Two push rods tilt a robot's foot by its heel, one on each side. This part joins both rods to the foot.

- The foot has a plain cross bore, 16 mm in diameter and 22 mm long. Its middle is the datum. The part must sit in it without play.
- The rods' ball centres lie 41 mm to either side, on the bore's axis.
- Each ball with its two cone washers makes a stack 13 mm wide and 11 mm across at its inner face. An M5 x 20 screw along the axis holds the stack from outside.
- Each rod pushes or pulls at right angles to the axis with up to 1.1 kN, reversing at every step.
- It must go in from one side of the finished foot.
- 100 a year, used outdoors in dry weather.

The ball hangs 30 mm outside the bore, so each end is a cantilever with 1.1 kN x 30 mm = 33 N m at its root. At 16 mm diameter that is 82 MPa, which 7075 can take in reversed loading, though fatigue should be tested.

The moment falls toward the ball, so each end tapers from 16 to 11.6 mm, just enough for the 11 mm washer to seat on. The taper also lets the bar slip through the bore until its middle 22 mm engages. That length is turned 0.04 mm oversize for a press fit.

The bar is 69 mm long, which puts its end faces 34.5 mm out, half a stack short of the ball centres. Each end is tapped M5, 9 mm deep; the screw uses 7 mm. It is all lathe work on a single axis.

The part in OpenSCAD (millimetres):

```openscad
// Heel bar.

$fn = 96;
eps = 0.01;

PITCH = 0.8;  // M5
TIGHT = 0.04;
EDGE_BREAK = 0.3;
ROD_X = 41;
BALL_T = 8;
CONE_T = 2.5;
BALL_W = BALL_T + 2 * CONE_T;
HEEL_BAR_D = 16;
FOOT_LUG_W = 22;

HEEL_BAR_END = ROD_X - BALL_W / 2;

// The point at a distance from a on the way to b.
function toward(a, b, distance) = a + (b - a) * distance / norm(b - a);

shoulder = [(HEEL_BAR_D + TIGHT) / 2, FOOT_LUG_W / 2];
rim = [5.8, HEEL_BAR_END];
tip = [0, HEEL_BAR_END];

HEEL_BAR_HALF = [
    shoulder,
    toward(rim, shoulder, EDGE_BREAK),
    toward(rim, tip, EDGE_BREAK),
    tip
];
HEEL_BAR_PROFILE = concat(
    [for (k = [len(HEEL_BAR_HALF) - 1 : -1 : 0]) [HEEL_BAR_HALF[k][0], -HEEL_BAR_HALF[k][1]]],
    HEEL_BAR_HALF
);

module drilled(d, depth) {
    translate([0, 0, -depth])
        cylinder(d = d, h = depth + eps);
}

// Blind threads, with the tap drill running on past them.
module tapped(m, depth) {
    drilled(m - PITCH, depth + 3 * PITCH);
    drilled(m, depth);
}

difference() {
    rotate_extrude()
        polygon(HEEL_BAR_PROFILE);
    for (end = [0, 1])
        mirror([0, 0, end])
            translate([0, 0, HEEL_BAR_END])
                tapped(5, 9);
}
```
